- Chassis of a hand-swapped server fan module; 200,000 a year. Datum: middle of its underside, which lands on a cage deck; x right seen from the air inlet, y back, z up.
- Fan: 60 x 60, 38.3 deep over its pads, axis along y at z 34. Air passes front and rear. Two 5 mm countersunk screws (heads 6.6) enter from the rear at x ±25, z 9.
- Latch leaf, 15 wide, outside x −31.3: 2.5 mm rivets at (y −3, z 6.3) and (y 3, z 12.7); it bends above z 19.5. A thumb pushes it toward the fan with up to 50 N, until it meets a stop there; a pad on the fan backs the metal behind the leaf at z 16 to 19.5.
- Grip cap: barbs 4.6 wide at x ±26, front and rear, tops at z 60.2.
- Front lamp cover: hooks 6.4 tall, shanks 1.9 to 2.9 from centre, at z 26.8 left and 41.2 right, springing 0.55 outward; foot tongue 5.6 wide up to z 4.6, with two leads.
- Plug: 8.4 (x) by 11.4 at x −18, floating 0.5. Lips 6 wide stand out 1.8 at both y ends, under the floor; it slides in 9.5 from the right, and its locking finger ends 15.1 right of its centre.
- Hand load: 40 N, up or down.

Everything hangs on two faces and a floor, so one U of 1 mm galvanised steel from a progressive die does the job. The grilles stand 38.3 mm apart inside and 64 mm high.

Nine curved spokes, 1.6 mm wide, join a 34 mm disc to two rings of the same width, 43.4 and 54.2 mm in mean diameter. The outer ring runs into the rim at the middle of each side. About a third of the fan's face stays open. The disc also gives solid metal for the lamp cover's two slots. The rear grille keeps 11 mm lands round the screws, countersunk so that the heads lie flush.

The rings are there because the module is swapped by hand while its fan turns, and the blades run 5.3 mm behind the front grille. Spokes alone, round a 28 mm disc, would leave windows that pass a 13 mm finger. So near the blades, ISO 13857 allows slots up to 4 mm wide. With the disc as wide as the fan's hub, two rings leave no slot wider than 3.9 mm; a single ring would leave 6.6 mm. The wider disc and the rings take about 640 mm² of the opening, 240 of them in front of the hub. The spokes end at the outer ring: carried on across the corner slots, some would leave slivers too narrow to punch. The corner slots end square, 1.4 mm wide, since pointed ends would chip the punch. For the same reason the drawing rounds all the windows' corners to 0.6 mm; the model leaves them sharp.

The latch tab is bent up from the floor. A 3 mm relief at its front and an open edge at its rear part its bend from the grilles' bends.

The floor has a keyhole 12.4 mm wide: the plug's lips drop through 7 mm notches, then slide under solid floor. Its sides and closed ends give the 0.5 mm of float.

Four eyes of 5.4 x 3 mm take the cap's barbs, with 0.3 mm above them to spring in. A notch across the front bend lets the lamp's leads through.

The model, in FreeCAD:

```python
"""Bracket."""

import math
import FreeCAD as App
import Part
from FreeCAD import Vector

PLAY = 0.2
FAN_DEPTH = 38
FAN_PITCH = 50
WIDTH, HEIGHT, SHEET, BEND_R = 61, 64, 1, 1
INSIDE = FAN_DEPTH + 0.3  # between the grilles
FACE = INSIDE / 2 + SHEET
AXIS_Z = 34
OPENING, OPENING_D, DISC_D, GRILLE_CORNER = 54, 63.6, 34, 3
RING_DS = (54.2, 43.4)  # mean diameters, outer ring first; they leave no slot wider than 3.9, to keep fingers off the blades
CORNER_START = 11  # from the fan's centre lines to the square ends of the corner slots
SPOKES, SPOKE_W, SPOKE_START = 9, 1.6, 18  # the rear grille repeats the front one
SPOKE_ARC = [(13, -1), (21, 15), (27, 24)]  # radius, angle; it ends within the outer ring
TAB_X, TAB_H, TAB_CORNER, RELIEF_W = -31.3, 19.5, 2, 3
FLOOR_LEFT, FLOOR_RIGHT = -27.5, 26
EYE_X, EYE_Z, EYE_W, EYE_H = 26, 59, 5.4, 3  # square-edged eyes for the cap's barbs
NOTCH_W, NOTCH_H = 5.8, 5  # a notch across the front bend for the lamp cover's foot and the lamp's leads
SCREW_HEAD = 6.6
SCREW_HOLE = 5.2
SCREW_LAND = 11
LEAF_W = 15
RIVETS = [(-3, 6.3), (3, 12.7)]  # y, z
RIVET_HOLE = 2.6
HOOKS = [(-1, AXIS_Z - 7.2), (1, AXIS_Z + 7.2)]  # side, z
HOOK_X = 1.9
HOOK_L = 6.4
SLOT_X, SLOT_W = HOOK_X - 0.15, 1.9
PLUG_W = 8.4
PLUG_L = 11.4
PLUG_X = -18
PLUG_FLOAT = 0.5
KEY_H = 1.4
LIP_W = 6
LIP_OUT = 1.8
PLUG_SLIDE = 9.5
SLOT_END = PLUG_SLIDE + PLUG_W / 2 + KEY_H + PLUG_FLOAT
SCREWS = [(side * FAN_PITCH / 2, AXIS_Z - FAN_PITCH / 2) for side in (-1, 1)]

X, Y, Z = Vector(1, 0, 0), Vector(0, 1, 0), Vector(0, 0, 1)
outer = BEND_R + SHEET


def polar(radius, angle):
    return radius * math.cos(math.radians(angle)), radius * math.sin(math.radians(angle))


def round_edges(shape, radius, axis, z=None):
    """Fillet the edges along an axis, all of them or those at height z."""
    edges = [
        e
        for e in shape.Edges
        if abs(e.tangentAt(e.FirstParameter).dot(axis)) > 0.999
        and (z is None or abs(e.CenterOfMass.z - z) < 1e-4)
    ]
    return shape.makeFillet(radius, edges)


# cutters are drawn on the XY plane and reach as deep below it as above
def rect(x, y, width, height, depth=outer):
    return Part.makeBox(width, height, 2 * depth, Vector(x - width / 2, y - height / 2, -depth))


def disc(x, y, diameter):
    return Part.makeCylinder(diameter / 2, 2 * outer, Vector(x, y, -outer))


def rounded_rects(centres, width, height, radius, depth=outer):
    return [round_edges(rect(x, y, width, height, depth), radius, Z) for x, y in centres]


def grille_spoke():
    points = [Vector(*polar(*point), -outer) for point in SPOKE_ARC]
    circle = Part.Circle(*points)
    centre, reach = circle.Center, SPOKE_W / 2 / circle.Radius
    a = [centre + (p - centre) * (1 - reach) for p in points]
    b = [centre + (p - centre) * (1 + reach) for p in points]
    wire = Part.Wire([
        Part.Arc(a[0], a[1], a[2]).toShape(),
        Part.LineSegment(a[2], b[2]).toShape(),
        Part.Arc(b[2], b[1], b[0]).toShape(),
        Part.LineSegment(b[0], a[0]).toShape(),
    ])
    return Part.Face(wire).extrude(Vector(0, 0, 2 * outer)).translated(Vector(0, AXIS_Z, 0))


def grille_windows(rear):
    windows = disc(0, AXIS_Z, OPENING_D).common(rect(0, AXIS_Z, OPENING, OPENING))
    windows = windows.cut(rect(0, AXIS_Z, OPENING_D, 2 * CORNER_START))
    windows = windows.cut(rect(0, AXIS_Z, 2 * CORNER_START, OPENING_D))
    for ring_d in RING_DS:  # each ring is as wide as a spoke
        windows = windows.cut(disc(0, AXIS_Z, ring_d + SPOKE_W))
        windows = windows.fuse(disc(0, AXIS_Z, ring_d - SPOKE_W))
    windows = windows.cut(disc(0, AXIS_Z, DISC_D))
    spoke = grille_spoke()
    for i in range(SPOKES):
        windows = windows.cut(spoke.rotated(Vector(0, AXIS_Z, 0), Z, SPOKE_START + i * 360 / SPOKES))
    if rear:
        for x, z in SCREWS:
            windows = windows.cut(disc(x, z, SCREW_LAND))
    return windows.removeSplitter()  # with sharp corners, which the drawing rounds to 0.6


def cap_eyes():
    return rounded_rects([(-EYE_X, EYE_Z), (EYE_X, EYE_Z)], EYE_W, EYE_H, 0.5)


def hook_slots():
    centres = [(side * (SLOT_X + SLOT_W / 2), z) for side, z in HOOKS]
    return rounded_rects(centres, SLOT_W, HOOK_L + 2 * PLAY, 0.5)


def screw_hole(x, z):
    sink = Part.makeCone(SCREW_HEAD / 2, 0, SCREW_HEAD / 2, Vector(x, z, 0), Vector(0, 0, -1))
    return disc(x, z, SCREW_HOLE).fuse(sink)


def plug_cutout():
    """A keyhole: the plug's lips drop through the notches, and it slides to the closed end."""
    length = SLOT_END + PLUG_W / 2 + PLUG_FLOAT
    slot = rect(SLOT_END - length / 2, 0, length, PLUG_L + 2 * PLUG_FLOAT)
    notches = rect(PLUG_SLIDE, 0, LIP_W + 2 * PLUG_FLOAT, PLUG_L + 2 * (LIP_OUT + PLUG_FLOAT))
    return round_edges(slot.fuse(notches).removeSplitter(), 0.5, Z)


front = App.Placement(Vector(0, -FACE, 0), App.Rotation(X, 90))
back = App.Placement(Vector(0, 0, 0), App.Rotation(Z, 180)).multiply(front)

inside = Part.makeBox(WIDTH, INSIDE, HEIGHT, Vector(-WIDTH / 2, -INSIDE / 2, SHEET))
inside = round_edges(inside, BEND_R, X, SHEET)
bracket = Part.makeBox(WIDTH, 2 * FACE, HEIGHT, Vector(-WIDTH / 2, -FACE, 0))
bracket = round_edges(bracket, outer, X, 0).cut(inside)
bracket = round_edges(bracket, GRILLE_CORNER, Y, HEIGHT)

front_cuts = Part.Compound(
    [grille_windows(rear=False)]
    + cap_eyes()
    + hook_slots()
    + rounded_rects([(0, 0)], NOTCH_W, 2 * NOTCH_H, 0.5, outer + SHEET)
)
front_cuts.Placement = front
bracket = bracket.cut(front_cuts)

back_cuts = Part.Compound(
    [grille_windows(rear=True)] + cap_eyes() + [screw_hole(x, z) for x, z in SCREWS]
)
back_cuts.Placement = back
bracket = bracket.cut(back_cuts)

bracket = bracket.cut(plug_cutout().translated(Vector(PLUG_X, 0, 0)))
for cutter in rounded_rects([(FLOOR_LEFT - 5, FACE - LEAF_W / 2 - RELIEF_W)], 10, 2 * FACE, 0.8):
    bracket = bracket.cut(cutter)
bracket = bracket.cut(rect(FLOOR_RIGHT + 5, 0, 10, 2 * FACE))


# the latch tab
def tab_point(x, z):
    return Vector(x, -LEAF_W / 2, z)


def bend_middle(radius):
    x, z = polar(radius, 225)
    return tab_point(TAB_X + outer + x, outer + z)


outside_bend = Part.Arc(tab_point(TAB_X + outer, 0), bend_middle(outer), tab_point(TAB_X, outer))
inside_bend = Part.Arc(
    tab_point(TAB_X + SHEET, outer), bend_middle(BEND_R), tab_point(TAB_X + outer, SHEET)
)
upright = Part.makePolygon([
    tab_point(TAB_X, outer),
    tab_point(TAB_X, TAB_H),
    tab_point(TAB_X + SHEET, TAB_H),
    tab_point(TAB_X + SHEET, outer),
])
foot = Part.makePolygon([
    tab_point(TAB_X + outer, SHEET),
    tab_point(FLOOR_LEFT, SHEET),
    tab_point(FLOOR_LEFT, 0),
    tab_point(TAB_X + outer, 0),
])
profile = Part.Wire([outside_bend.toShape()] + upright.Edges + [inside_bend.toShape()] + foot.Edges)
tab = Part.Face(profile).extrude(Vector(0, LEAF_W, 0))
tab = round_edges(tab, TAB_CORNER, X, TAB_H)
for y, z in RIVETS:
    tab = tab.cut(Part.makeCylinder(RIVET_HOLE / 2, SHEET, Vector(TAB_X, y, z), X))

result = bracket.fuse(tab).removeSplitter()
Part.show(result)
```
